A worm turns the valve's stem by 90° through this wheel, in about 32 s. Millimetres from the stem's axis at the worm's height, z up, valve shut.

- Worm: nitrided steel, single start, right-handed, module 4, pitch diameter 48, along y at x=-120. Ratio 48:1. Clockwise from above shuts.
- Stem: 50, with keys 14 × 9 × 100 at -x and +x, from z=-56 to 44.
- Bearings: plain 80 bores in the housing, z=-74 to -23, and in the lid, z=26 to 68.5. Thrust faces at z=-23 and 23.3.
- Stop screws: M20, from +x at y=±68, tips at x=41.25. They must catch the wheel about a degree past either end.
- Indicator cap on top at z=69: two M5 on 64, at 20° and 200° from +x, square to its pointer, which stands at -70°.
- Room: it enters through a 207 mouth.

Forcing the handwheel can bring 4,900 N m. Grease inside, flood water outside. 400 a year.

Only a quarter turn is used, so I keep about 139° of the 48-tooth wheel. That leaves almost 25° beyond either end of the stroke, some three teeth, and the worm stays fully in mesh.

The teeth are throated: they wrap round the worm and touch it along lines, where straight ones would touch at points. At 4,900 N m they carry 4,900 / 0.096 = 51 kN. GJS-600 iron runs well on a nitrided worm at this slow speed. The blank is sand cast, then turned, and the teeth are hobbed with a hob shaped like the worm, which gives them their line contact.

Hub and journals are one piece with it. The journals measure 79.92 mm in their 80 mm bores. O-ring grooves lie near their outer ends, so they run in the grease and flood water stays out.

Each key presses with 4,900 / (2 × 0.025) = 98 kN, or 98,000 / (3.5 × 86) = 326 MPa. A single key would double that and crush the keyway.

Both flanks are milled at 40 mm from the axis, where the stop screws catch them.

CAD program (FreeCAD, mm):

```python
"""Sector wheel. Drawn shut."""

import FreeCAD as App
import Part
from FreeCAD import Vector
from math import acos, asin, cos, degrees, pi, radians, sin, sqrt, tan

STEM_D = 50
STEM_KEY = (14, 9, 100)
STEM_KEYS = (0, 180)
SECTOR_MODULE = 4
SECTOR_TEETH = 48
SECTOR_W = 40
WORM_D = 48
JOURNAL_D, SECTOR_SHOULDER, SECTOR_FOOT, SECTOR_TOP = 80, 23, -73, 69
SECTOR_HUB_R, SECTOR_COLLAR_R, SECTOR_FLANK, SECTOR_BACKLASH, SECTOR_RELIEF = 52, 49, 43, 0.4, 25
HUB_SEALS = (-67, 64)  # O-rings at the outer ends of the sector's journals, which so run in the grease
STOP_FACE = 40
STOP_PAD, STOP_PAD_R = 52, 9  # the sector's milled stop faces: where they begin, their run-out
POINTER_SHUT = -70
PITCH = {2: 0.4, 2.5: 0.45, 3: 0.5, 4: 0.7, 5: 0.8, 6: 1, 8: 1.25, 10: 1.5, 12: 1.75, 20: 2.5}  # ISO 261
DRAFT = 1.5  # degrees, on cast walls
SLOPE = tan(radians(DRAFT))
KEY_DEPTH = {8: 4, 14: 5.5}  # ISO 773: depth in the shaft, by the key's width
CORD_GROOVE = {1.8: (1.4, 2.5), 2.65: (2.1, 3.6), 3.55: (2.8, 4.8)}  # ISO 3601-2: depth and width in a round, by the O-ring's cord
ORIGIN, UP = Vector(0, 0, 0), Vector(0, 0, 1)


def polar(r, angle):
    return r * cos(radians(angle)), r * sin(radians(angle))


def circle_of(r, count, start=0):
    return [polar(r, start + 360 * k / count) for k in range(count)]


DIAL_SCREWS = circle_of(32, 2, POINTER_SHUT + 90)
DIAL_TAPS = 5, 9, [Vector(u, v, SECTOR_TOP) for u, v in DIAL_SCREWS]


def turned(points):
    """Revolves a half section of (along, radius) points."""
    corners = [Vector(radius, 0, along) for along, radius in points]
    return Part.Face(Part.makePolygon(corners + corners[:1])).revolve(ORIGIN, UP, 360)


def bore(d, start, end):
    return Part.makeCylinder(d / 2, end - start, Vector(0, 0, start))


def tap(d, depth, places):
    """Blind coarse threads, drilled three pitches deeper."""
    core, floor = (d - PITCH[d]) / 2, -depth - 3 * PITCH[d]
    tool = turned([(0, 0), (0, d / 2), (-depth, d / 2), (-depth, core), (floor, core), (floor - 0.6 * core, 0)])
    return [tool.translated(place) for place in places]


def ring_groove(d, level, cord):
    depth, width = CORD_GROOVE[cord]
    start, end = level - width / 2, level + width / 2
    return turned([(start, d / 2 - depth), (end, d / 2 - depth), (end, d / 2), (start, d / 2)])


def keyed_bore(d, key, start, end, turns=(0,)):
    """ISO 773 bore along z, its keyways turned from the -x side."""
    reach = d / 2 + key[1] - KEY_DEPTH[key[0]] + 0.3
    lead_in = Part.makeCone(d / 2 + 0.5, d / 2, 0.5, Vector(0, 0, start))
    keyway = Part.makeBox(reach, key[0], end - start, Vector(-reach, -key[0] / 2, start))
    return [bore(d, start, end), lead_in] + [keyway.rotated(ORIGIN, UP, turn) for turn in turns]


def wheel_rim(module, teeth):
    """A worm wheel's radius beside its throat."""
    return module * (teeth + 3) / 2


def tooth_gap(module, teeth, width, worm_d, backlash):
    """What the worm's thread, with backlash and a rounded crest, sweeps out of its wheel; it faces +x at z = 0."""
    r, slope, nose, lean = module * teeth / 2, tan(radians(20)), 0.38 * module, module / 2
    crest, rim = worm_d / 2 + 1.25 * module, wheel_rim(module, teeth) + module / 50
    land = pi * module / 4 + backlash / 2 - (1.25 * module - nose) * slope - nose / cos(radians(20))
    thread = [(crest - nose + u, land + v) for u, v in (polar(nose, angle) for angle in range(0, 71, 2))]  # radius, half thickness
    thread += [(thread[-1][0] - drop, thread[-1][1] + drop * slope) for drop in (k * module / 40 for k in range(1, 110))]
    steps = [k / 11 for k in range(12)]

    def flank(z, side):
        """In each plane across the wheel the thread is a rack that rolls on the pitch circle."""
        rack = [(r + worm_d / 2 - sqrt(radius**2 - z**2), half + side * lean * asin(z / radius)) for radius, half in thread if radius > abs(z)]
        radii = [rack[0][0] + (rim - rack[0][0]) * step**2 for step in steps]
        return [Vector(*polar(q, side * degrees(max(y / r + abs(acos(x / q) - sqrt(q**2 - x**2) / r) for x, y in rack if x <= q))), z) for q in radii]

    def spline(points):
        curve = Part.BSplineCurve()
        curve.interpolate(Points=points, Parameters=steps)
        return curve.toShape()

    sections = []
    for z in (width / 2 * k / 3 for k in range(-3, 4)):
        rise, fall = flank(z, 1), flank(z, -1)
        tip = Vector(rim + module, (rise[-1].y + fall[-1].y) / 2, z)
        sections.append(Part.Wire([
            spline(rise),
            Part.makeLine(rise[-1], tip),
            Part.makeLine(tip, fall[-1]),
            spline(fall),
            Part.makeLine(fall[0], rise[0]),
        ]))
    return Part.makeLoft(sections, True, False, False, 8)


def throated_teeth(module, teeth, width, worm_d, backlash, gaps):
    """A wheel about z that wraps round its worm and meets it along lines; a tooth faces +x at z = 0."""
    blank = Part.makeCylinder(wheel_rim(module, teeth), width, Vector(0, 0, -width / 2))
    blank = blank.cut(Part.makeTorus((module * teeth + worm_d) / 2, worm_d / 2 - module))
    gap, pitch = tooth_gap(module, teeth, width, worm_d, backlash), 360 / teeth
    return blank.cut([gap.rotated(ORIGIN, UP, pitch * (k + 0.5)) for k in gaps])


def both_sides(shape):
    """A shape and its mirror image across the sector's middle."""
    return [shape, shape.mirror(ORIGIN, Vector(1, 1, 0))]


def sector_flanks():
    """What lies between the sector's two cast flanks; the hub covers the corner where they meet."""
    size, inset = SECTOR_MODULE * SECTOR_TEETH, SECTOR_FLANK - SLOPE * SECTOR_W
    section = [(-size, -SECTOR_W), (inset, -SECTOR_W), (SECTOR_FLANK, 0), (inset, SECTOR_W), (-size, SECTOR_W), (-size, -SECTOR_W)]
    side = Part.Face(Part.makePolygon([Vector(x, 0, z) for x, z in section])).extrude(Vector(0, size, 0))
    one, other = both_sides(side)
    return one.fuse(other).removeSplitter()


def stop_cut():
    """The milled slot that leaves one stop face."""
    near, away, far = STOP_FACE, STOP_FACE + 2 * STOP_PAD_R, STOP_PAD + 60
    start, end = Vector(near, STOP_PAD, -SECTOR_W), Vector(away, STOP_PAD, -SECTOR_W)
    run_out = Part.Arc(start, Vector(near + STOP_PAD_R, STOP_PAD - STOP_PAD_R, -SECTOR_W), end).toShape()
    sides = Part.makePolygon([end, Vector(away, far, -SECTOR_W), Vector(near, far, -SECTOR_W), start])
    return Part.Face(Part.Wire([run_out] + sides.Edges)).extrude(Vector(0, 0, 2 * SECTOR_W))


r = JOURNAL_D / 2 - 0.04
half = [(SECTOR_W / 2, SECTOR_HUB_R - SLOPE * SECTOR_W / 2), (SECTOR_W / 2, SECTOR_COLLAR_R), (SECTOR_SHOULDER, SECTOR_COLLAR_R), (SECTOR_SHOULDER, r)]
hub = turned([(SECTOR_FOOT, 0), (SECTOR_FOOT, r - 1), (SECTOR_FOOT + 2, r), *[(-z, radius) for z, radius in half[::-1]], (0, SECTOR_HUB_R), *half, (SECTOR_TOP - 1, r), (SECTOR_TOP, r - 0.5), (SECTOR_TOP, 0)])

# only the gaps that the sector reaches
sector = throated_teeth(SECTOR_MODULE, SECTOR_TEETH, SECTOR_W, WORM_D, SECTOR_BACKLASH, range(8, 28))
sector = sector.common(sector_flanks())
sector = sector.fuse(hub).removeSplitter()

tools = both_sides(stop_cut())
tools += [ring_groove(JOURNAL_D, z, 3.55) for z in HUB_SEALS]
tools += keyed_bore(STEM_D, STEM_KEY, SECTOR_FOOT, SECTOR_TOP, STEM_KEYS)
tools.append(bore(STEM_D + 2, SECTOR_TOP - SECTOR_RELIEF, SECTOR_TOP))
tools += tap(*DIAL_TAPS)
for tool in tools:
    sector = sector.cut(tool)

result = sector.removeSplitter()
Part.show(result)
```
